Technicians order a replacement cooler by the number printed on this piece, which they read from above with the server open. The print, text and a barcode, needs 31 x 15 mm. It goes on a flat face made of nickel-plated aluminium strips with a fine seam every 1.35 mm, where 40 x 23 mm is free. The face may reach 60 °C in a steady air stream, and hands grip the cooler close by. Each cooler carries two, so 200,000 are used a year.

The label has to stay flat and legible on a warm, seamed metal face for as long as the cooler is in use. Paper would scuff and lift under handling, so I choose white self-adhesive polyester, which stands 60 °C and gives a barcode good contrast.

At 35 x 19 mm it leaves a 2 mm margin all round the print and stays inside the free area. It bridges about 26 seams, so the adhesive holds on many strips at once. The film is 0.1 mm thick. The corners have a 2 mm radius, since a square corner is where a thumb or the air would start to peel it. A plain rounded rectangle is cut on a steel-rule die, which is cheap to make and has no narrow webs to tear.

The model, in CadQuery:

```python
"""Spares label."""

import cadquery as cq

LABEL_L = 35
LABEL_T = 0.1
SPARES_W = 19
SPARES_R = 2
length = LABEL_L
width = SPARES_W
radius = SPARES_R
thickness = LABEL_T

result = (
    cq.Workplane("XY")
    .rect(length, width)
    .extrude(thickness)
    .edges("|Z")
    .fillet(radius)
)
```
